Two mirrored shells, glued face to face, make a folding drone leg; this is the left shell. Millimetres: x forward, z along the standing leg from the aircraft's chord plane.

- The whole leg turns in a slot 6.4 wide, with its floor at z 5.
- Pivot: (-458, 12), in a bush of 8. A wave washer, 10 across, lies against the leg's side; it is 0.85 high when free.
- Lock pin: 5 across, at (-491, 12.5).
- The leg touches the ground at x -603, z 415, and may reach z 500.
- It carries 45 N along x there: 18 N m at the pivot.
- Inside go a carbon strip on each side, 15 x 0.8 x 360, and a filling 3 thick between them. They start at (-476.5, 12.5) and lean 17 degrees aft.
- Light, with no sharp edges. Two per aircraft, 400 a year.

Sideways, the carbon strips do most of the bending work. The load along x bends the leg on edge, and near the root the shell takes more than half of that: at z 42 its bending stiffness is about 80 N m² (11,500 mm⁴ at 7 GPa), and that of the strips 59 N m² (450 mm⁴ at 130 GPa). The 17 N m there stress the shell's edges to 16 MPa, about a fifth of what the laminate bears. So the rim and faces carry load, and the shell also has to hold the strips in line, keep out knocks and give the pins a firm root. Phenolic laminate sheet mills cleanly to thin walls and glues well.

The shell is 3 thick, half of a 6 leg that has 0.4 of play in its slot. It is hollowed 2.4 deep, which fits one strip, half the filling and the glue, and leaves a 0.6 face. A rim 2 wide is the glue face round the edge. A slot 15.2 wide takes the strip down into the root between the two pins, where the moment is greatest. Round the pins the root stays solid.

The leg tapers toward the foot, since the moment falls with height. Its rear edge bulges to meet the ground at z 415, and the tip curves away above.

The washer gets a seat 10.4 wide and 0.45 deep. The lock hole is 5.1, and outer edges are rounded by 1.5.

CAD program (FreeCAD, mm):

```python
"""Left leg half."""

import math
import FreeCAD as App
import Part
from FreeCAD import Vector

HEIGHT = 500
TAIL_X = -603  # the ground when it stands: tail, wingtips and feet end here
BOND = 0.1  # glue line
PIVOT = (-458, 12)
BUSH_D = 8
LOCK = (-491, 12.5)
LOCK_D = 5
LEG_T = 6
LEG_EDGE = 1.5
LEG_SKIN, LEG_RIM, LEG_HOLLOW = 0.6, 2, (42, 475)  # hollow between these heights
STRIP_W = 15
STRIP_FROM = (-476.5, 12.5)
STRIP_LEAN = 17
FRICTION_SEAT = (10.4, 0.45)
CLEVIS_FLOOR = 5
LEG = [(-498, CLEVIS_FLOOR, 2), (-470, CLEVIS_FLOOR, 10), (-451.5, 5.5, 6.5), (-451.5, 19, 6.5), (-461.5, 19, 4), (-506, 170, 600), (-558, 315, 400),
       (-578, 415, 300), (-580, HEIGHT, 2), (-590.5, HEIGHT, 2), (-606, 415, 150), (-589, 325, 400)]  # corners and their radii


def rod(d, y0, y1, x, z):
    """A cylinder along Y."""
    return Part.makeCylinder(d / 2, y1 - y0, Vector(x, y0, z), Vector(0, 1, 0))


def corners(x0, x1, y0, y1):
    return [(x0, y0), (x1, y0), (x1, y1), (x0, y1)]


def grown(points, by):
    """The counterclockwise polygon with every side moved out by so much."""
    ring = [Vector(p[0], p[1], 0) for p in points]
    normals = [(b - a).normalize().cross(Vector(0, 0, 1)) for a, b in zip(ring, ring[1:] + ring[:1])]
    return [p + (m + n) * (by / (1 + m.dot(n))) for p, m, n in zip(ring, normals[-1:] + normals, normals)]


def outline(points, radius=0, grow=0):
    """A flat face through the corners, each rounded by its own third number or by radius, then grown."""
    ring = grown(points, grow)
    runs = []
    for a, b, c, given in zip(ring[-1:] + ring, ring, ring[1:] + ring[:1], points):
        r = given[2] if len(given) > 2 else radius
        # growing widens the outer corners and tightens the inner ones
        r += grow if (b - a).cross(c - b).z > 0 else -grow
        if r < 1e-6:
            runs.append((b,))
            continue
        u, v = (a - b).normalize(), (c - b).normalize()
        half = math.acos(u.dot(v)) / 2
        reach = r / math.tan(half)
        runs.append((b + u * reach, b + (u + v).normalize() * (r / math.sin(half) - r), b + v * reach))
    edges = []
    for this, after in zip(runs, runs[1:] + runs[:1]):
        if len(this) > 1:
            edges.append(Part.Arc(*this).toShape())
        if (after[0] - this[-1]).Length > 1e-6:
            edges.append(Part.LineSegment(this[-1], after[0]).toShape())
    return Part.Face(Part.Wire(edges))


def upright(face, depth):
    """Stand a face from the XY plane up in XZ and extrude it along Y."""
    face.rotate(Vector(0, 0, 0), Vector(1, 0, 0), 90)
    return face.extrude(Vector(0, depth, 0))


LOCK_HOLE = LOCK_D + 0.1


def leg_hollow():
    """The room inside a leg, with a slot that takes the strips down into the root."""
    depth = LEG_T / 2 - LEG_SKIN
    low, high = LEG_HOLLOW
    band = Part.makeBox(PIVOT[0] - (TAIL_X - 20), LEG_T, high - low, Vector(TAIL_X - 20, -1, low))
    room = upright(outline(LEG, grow=-LEG_RIM), depth).common(band)
    room = room.makeFillet(3.2, [e for e in room.Edges
                                 if round(e.CenterOfMass.z, 3) in LEG_HOLLOW and e.BoundBox.XLength < 0.1])
    slot = outline(corners(-STRIP_W / 2 - BOND, STRIP_W / 2 + BOND, -3.2, 60), 3.2)
    slot.rotate(Vector(0, 0, 0), Vector(0, 0, 1), STRIP_LEAN)
    slot.translate(Vector(STRIP_FROM[0], STRIP_FROM[1], 0))
    return room.fuse(upright(slot, depth)).removeSplitter()


def make_left_leg_half():
    """Two halves are bonded into a hollow leg with a solid root."""
    part = upright(outline(LEG), LEG_T / 2)
    part = part.makeFillet(LEG_EDGE, [e for e in part.Edges if e.CenterOfMass.y > LEG_T / 2 - 0.01])
    part = part.cut(leg_hollow())
    part = part.cut(rod(BUSH_D, -1, LEG_T, *PIVOT))
    part = part.cut(rod(LOCK_HOLE, -1, LEG_T, *LOCK))
    seat = LEG_T / 2 - FRICTION_SEAT[1]
    return part.cut(rod(FRICTION_SEAT[0], seat, seat + 1, *PIVOT))


result = make_left_leg_half()
Part.show(result)
```
